- The door of a benchtop oven is a pan folded from 1.5 mm steel. This part stiffens its hinge edge, so that the door doesn't twist between its two hinges.
- It joins two steel pivot blocks, one at the top and one at the bottom. Their facing sides are 491 mm apart, and each is 30 mm wide across the door's depth.
- Datum: the inner faces of the pan's hinge edge and skin. The hinge axis lies 10.5 mm from the edge and 16.5 mm from the skin.
- A Ø8 hinge pin comes through each block and needs a stop where it leaves the block.
- Load: a careless 50 N at the handle, 533 mm from the axis, with the open door against only one of its two stops: 50 × 0.533 = 26.7 N m of twist.
- Room: 28 mm from the edge inward, 33 mm in depth.
- Indoor air, 1,200 doors a year.

The load is twist, so the section should be closed. I take rectangular steel tube, 30 × 15 mm with a 2 mm wall. Its stiffness in twist is 4 × 364² × 2 / 82 = 12,900 mm⁴. The same wall as an open channel would have 82 × 2³ / 3 = 220 mm⁴, about 60 times less. Under 26.7 N m the wall bears 26,700 / (2 × 364 × 2) = 18 MPa.

The 30 mm side matches the blocks' width, so the tube meets them squarely. Its 15 mm side puts the inner wall 13 to 15 mm from the pan's edge. The Ø8 pins reach to 14.5 mm, so their ends catch on that wall and stop, without any added piece.

The length is 491 mm, from block to block. The tube needs no holes and no bends: it is stock material, sawn square at both ends. Mild steel welds readily to pan and blocks and is painted with them.

The model, in OpenSCAD:

```openscad
// Door stile. Tube inside the hinge edge, which ties the two pivot blocks to the pan and keeps it from twisting
// The origin is the tube's middle, 7.5 mm from the inner face of the pan's edge and 16.5 mm from that of its skin; x runs toward the edge, y away from the skin, z up along the hinge edge

$fn = 96;

DOOR_H = 510;
DOOR_T = 1.5;
BLOCK_W = 30;
BLOCK_T = 8;
STILE_H = 15;
STILE_WALL = 2;
STILE_R = 3;
STILE_L = DOOR_H - 2 * (DOOR_T + BLOCK_T);

module rounded_rectangle(w, h, r) {
    offset(r = r)
        square([w - 2 * r, h - 2 * r], center = true);
}

module stile() {
    linear_extrude(height = STILE_L, center = true)
        difference() {
            rounded_rectangle(STILE_H, BLOCK_W, STILE_R);
            rounded_rectangle(STILE_H - 2 * STILE_WALL, BLOCK_W - 2 * STILE_WALL, STILE_R - STILE_WALL);
        }
}

stile();
```
